Two AA cells, end to end, hang under a classroom buggy's circuit board. Pupils change them by hand; the cells must not drop out.

Datum: middle of the face against the board; x along the cells, plus end at +x, z away from the board; mm.

- Cells: 14.0 to 14.5 diameter, at most 50.5 long, 23 g each, axis at z = 8.95.
- The rearmost cell slides on the floor with the buggy leaning 4.7 degrees, so nothing here may touch first.
- Contacts: a flat tag 7.6 across and 0.3 thick at each end, its 1.6 wide leg running to the board. The plus tag's back lies at x = 52.3, the minus tag's at x = -52.9. Both take the same 2.6 rivet on the cells' axis. Its grip is 1.9 at either end: the tag, this part and, at the minus end only, 0.6 of spring wire.
- The rivets' spread tails must lie below the end faces.
- Stops back the end faces at x = ±54.5.
- Spring force: up to 8.4 N.
- 40,000 a year.

Clips that pupils force open again and again need a plastic that bends and recovers, so the holder is moulded in PP. It is 109 x 17.2 x 13.5 mm. The cells reach z = 16.1 and stand 2.6 mm proud, so they meet the floor first.

The side walls end in barbs at four places along the holder. Their lips leave a mouth of 12.7 mm, so a 14.3 mm cell is caught by 0.8 mm a side. Between them the walls drop to 5.5 mm over two gaps of about 21 mm, where fingers lift the cells. Windows in the floor let the mould form the barbs' undersides from behind. Ribs beside the barbs tie the clips to the floor.

Each end wall is 1.6 mm thick with a 0.6 mm recess for the rivet's tail. At the plus end a 0.6 mm pad stands behind the tag. It replaces the thickness of the spring wire at the other end, so one rivet length fits both. Plus and minus signs are sunk into the floor.

CAD program (CadQuery, mm):

```python
"""Battery holder. For two AA cells end to end; the plus contact is at +x."""

import math
import cadquery as cq

SIDES = (1, -1)  # the two ways along an axis; along x, the plus end and the minus end
DRAFT = 1
HOLDER_L = 109
HOLDER_W = 17.2
HOLDER_H = 13.5
HOLDER_R = 5
HOLDER_FLOOR, HOLDER_END, HOLDER_DRAFT, TROUGH_W, TROUGH_R, LOW_WALL = 1.8, 1.6, 0.6, 14.54, 2.5, 5.5
CLIP_H, GAP_X, GAP_L, NOTCH_L = 10.6, 22, 21, 2
BARB_MOUTH, BARB_H, BARB_L, BARBS_X, BLADE_Y = 12.7, 13.2, 4.6, (-46, -6, 6, 46), 5.3
CRADLE_T, CRADLE_H, CRADLE_PLAY, CRADLES_X = 1.4, 6.8, 0.2, (3, 9, 43)  # ribs beside the barbs tie the clips to the floor
RECESS_D, RECESS_Z, RECESS_DEPTH, WIRE_HOLE, WIRE_PITCH, WIRE_Z = 8.4, 8.2, 0.6, 2.6, 10.6, 3.3
SIDE_HOLE, SIDE_HOLE_X, SIDE_HOLE_Z, FLOOR_HOLE, FLOOR_HOLES_X, FLOOR_HOLE_Y = 2, 49.5, 6.4, 2.4, (21.5, 28.5), -2.8
SIGN_X, SIGN_D, SIGN_LINE, SIGN_DEPTH = 48, 5, 0.5, 0.2
CELL_D = 14.3
TAG_D = 7.6
TAG_LEG = 1.6
RIVET_D = 2.6
SPRING_WIRE = 0.6
PLUS_PAD = SPRING_WIRE  # behind the plus tag: one rivet suits both ends, and the cells lie in the holder's middle
CELL_Z = HOLDER_FLOOR + CELL_D / 2
BAY_Y, BAY_Z = TROUGH_W / 2 + CELL_Z * math.tan(math.radians(HOLDER_DRAFT)), CELL_Z + 0.3  # the bay at its widest
LIP_Z = CELL_Z + math.sqrt(CELL_D ** 2 - BARB_MOUTH ** 2) / 2 + 0.05  # the barbs' lips lie on the cell
WALL_X = HOLDER_L / 2 - HOLDER_END  # inside of an end wall
SEAT_X = {1: WALL_X - PLUS_PAD, -1: WALL_X}  # where the plus and the minus tag lie
RIVET_HOLE = RIVET_D + 0.1


def slope(height, degrees=DRAFT):
    return height * math.tan(math.radians(degrees))


def along():
    """The plane of the minus end, for sections to extrude by HOLDER_L."""
    return cq.Workplane("YZ", origin=(-HOLDER_L / 2, 0, 0))


def across():
    """A plane beside the holder, for side views to extrude by 2 * HOLDER_W."""
    return cq.Workplane("XZ", origin=(0, HOLDER_W, 0))


def on_both_walls(section, places, length):
    """A section across one wall of the holder and its mirror image, drawn out with draft at these places along it."""
    foot = length + 2 * slope(HOLDER_H, HOLDER_DRAFT)
    views = cq.Sketch().push([(x, HOLDER_H / 2) for x in places]).trapezoid(foot, HOLDER_H, 90 - HOLDER_DRAFT)
    prisms = across().placeSketch(views).extrude(2 * HOLDER_W)
    return section.extrude(HOLDER_L).mirror("XZ", union=True).intersect(prisms)


def barbs():
    """Fingers that carry the clips on round the cell, with a lead-in. The clips curl over at these places only"""
    lip, knee = BARB_MOUTH / 2, CLIP_H - 0.8
    root, bend = [(HOLDER_W / 2 - slope(z, HOLDER_DRAFT), z) for z in (CRADLE_H, knee)]
    section = (
        along()
        .moveTo(*root)
        .lineTo(*bend)
        .tangentArcPoint((lip + 1, BARB_H), relative=False)
        .lineTo(lip + 0.4, BARB_H)
        .lineTo(lip, LIP_Z + 0.2)
        .lineTo(lip, CRADLE_H)
        .close()
    )
    return on_both_walls(section, BARBS_X, BARB_L)


def barb_windows():
    """Windows in the floor, through which the mould forms the barbs' undersides"""
    lip = BARB_MOUTH / 2
    # the underside is an arc that leaves the bay's wall at 2 degrees from upright
    start = math.radians(90 + 2)
    chord = math.atan2(LIP_Z - BAY_Z, lip - BAY_Y)
    reach = math.hypot(LIP_Z - BAY_Z, lip - BAY_Y) / 2 / math.cos((chord - start) / 2)
    middle = (BAY_Y + reach * math.cos((start + chord) / 2), BAY_Z + reach * math.sin((start + chord) / 2))
    section = (
        along()
        .moveTo(BAY_Y, BAY_Z)
        .threePointArc(middle, (lip, LIP_Z))
        .lineTo(BLADE_Y + slope(LIP_Z, 3), LIP_Z)
        .lineTo(BLADE_Y, 0)
        .lineTo(BAY_Y + slope(BAY_Z, HOLDER_DRAFT), 0)
        .close()
    )
    return on_both_walls(section, BARBS_X, BARB_L)


def cradles():
    r = CELL_D / 2 + CRADLE_PLAY
    section = (
        along()
        .moveTo(0, 0)
        .lineTo(BAY_Y + 0.3, 0)
        .lineTo(BAY_Y + 0.3, CRADLE_H)
        .lineTo(math.sqrt(r ** 2 - (CELL_Z - CRADLE_H) ** 2), CRADLE_H)
        .threePointArc((r / 2, CELL_Z - r * math.sqrt(0.75)), (0, CELL_Z - r))
        .close()
    )
    return on_both_walls(section, [way * x for way in SIDES for x in CRADLES_X], CRADLE_T)


half_w, half_l = HOLDER_W / 2, HOLDER_L / 2
lean = slope(HOLDER_H, HOLDER_DRAFT)
holder = (
    along()
    .polyline([(-half_w, 0), (half_w, 0), (half_w - lean, HOLDER_H), (lean - half_w, HOLDER_H)])
    .close()
    .extrude(HOLDER_L)
    .edges("|X and >Z")
    .fillet(HOLDER_R)
    .edges("(<X or >X) and (not <Z)")
    .fillet(0.7)
)

side = [(TROUGH_W / 2, HOLDER_FLOOR), (BAY_Y, BAY_Z), (BAY_Y + slope(CLIP_H - BAY_Z), CLIP_H), (HOLDER_W, CLIP_H), (HOLDER_W, HOLDER_H + 1)]
foot, top = WALL_X - slope(CELL_Z / 2, HOLDER_DRAFT), WALL_X + slope(HOLDER_H + 1 - CELL_Z / 2, HOLDER_DRAFT)
trough = (
    along()
    .polyline(side + [(-y, z) for y, z in side[::-1]])
    .close()
    .extrude(HOLDER_L)
    .edges("|X and <Z")
    .fillet(TROUGH_R)
    .intersect(
        across()
        .polyline([(-foot, 0), (foot, 0), (top, HOLDER_H + 1), (-top, HOLDER_H + 1)])
        .close()
        .extrude(2 * HOLDER_W)
    )
)
holder = holder.cut(trough)

for way in SIDES:
    # finger gaps between the clips
    gap_top = GAP_L / 2 + 1
    gap_foot = gap_top - slope(HOLDER_H, 5)
    gap = (
        across()
        .polyline([
            (way * GAP_X - gap_foot, LOW_WALL),
            (way * GAP_X + gap_foot, LOW_WALL),
            (way * GAP_X + gap_top, LOW_WALL + HOLDER_H),
            (way * GAP_X - gap_top, LOW_WALL + HOLDER_H),
        ])
        .close()
        .extrude(2 * HOLDER_W)
        .edges("|Y and <Z")
        .fillet(2)
    )
    # notches that free the end clips from the end walls
    wall = [(WALL_X + slope(z - CELL_Z / 2, HOLDER_DRAFT), z) for z in (CELL_Z, HOLDER_H)]
    notch = [(WALL_X - NOTCH_L, CELL_Z), *wall, (WALL_X - NOTCH_L - 2, HOLDER_H)]
    holder = holder.cut(gap).cut(
        across().polyline([(way * x, z) for x, z in notch]).close().extrude(2 * HOLDER_W)
    )

# the pad behind the plus tag
top = CELL_Z + TAG_D / 2
pad = (
    cq.Workplane("XZ", origin=(0, TAG_D / 2, 0))
    .polyline([
        *[(SEAT_X[1] + slope(z - CELL_Z / 2, HOLDER_DRAFT), z) for z in (top, 0)],
        (WALL_X + 0.5, 0),
        (WALL_X + 0.5, top),
    ])
    .close()
    .extrude(TAG_D)
)
holder = holder.union(pad).union(barbs()).union(cradles()).cut(barb_windows())

for way in SIDES:
    end = cq.Plane(origin=(way * half_l, 0, 0), xDir=(0, way, 0), normal=(way, 0, 0))
    recess = cq.Workplane(end).moveTo(0, RECESS_Z).circle(RECESS_D / 2).extrude(-RECESS_DEPTH)
    rivet_hole = cq.Workplane(end).moveTo(0, CELL_Z).circle(RIVET_HOLE / 2).extrude(-(HOLDER_END + PLUS_PAD + 0.2))
    wire_holes = (
        cq.Workplane(end)
        .pushPoints([(y * WIRE_PITCH / 2, WIRE_Z) for y in SIDES])
        .circle(WIRE_HOLE / 2)
        .extrude(-(HOLDER_END + 0.2))
    )
    # the tag's way through the floor
    tag_slot = cq.Workplane("XY", origin=(way * (SEAT_X[way] - 0.6), 0, 0)).box(
        1.2, TAG_LEG + 0.4, HOLDER_FLOOR, centered=(True, True, False)
    )
    side_hole = across().moveTo(way * SIDE_HOLE_X, SIDE_HOLE_Z).circle(SIDE_HOLE / 2).extrude(2 * HOLDER_W)
    holder = holder.cut(recess).cut(rivet_hole).cut(wire_holes).cut(tag_slot).cut(side_hole)

# the plus and minus signs by which the cells go in
floor = (0, 0, HOLDER_FLOOR)
signs = (
    cq.Workplane("XY", origin=floor)
    .pushPoints([(way * SIGN_X, 0) for way in SIDES])
    .circle(SIGN_D / 2)
    .circle(SIGN_D / 2 - SIGN_LINE)
    .extrude(-SIGN_DEPTH)
    .pushPoints([(way * SIGN_X, 0) for way in SIDES])
    .rect(SIGN_D / 2, SIGN_LINE)
    .extrude(-SIGN_DEPTH)
    .pushPoints([(SIGN_X, 0)])
    .rect(SIGN_LINE, SIGN_D / 2)
    .extrude(-SIGN_DEPTH)
)
holder = holder.cut(signs)

holder = (
    holder.copyWorkplane(cq.Workplane("XY", origin=floor))
    .pushPoints([(x, FLOOR_HOLE_Y) for x in FLOOR_HOLES_X])
    .cskHole(FLOOR_HOLE, FLOOR_HOLE + 1.2, 90)
)

result = holder
```
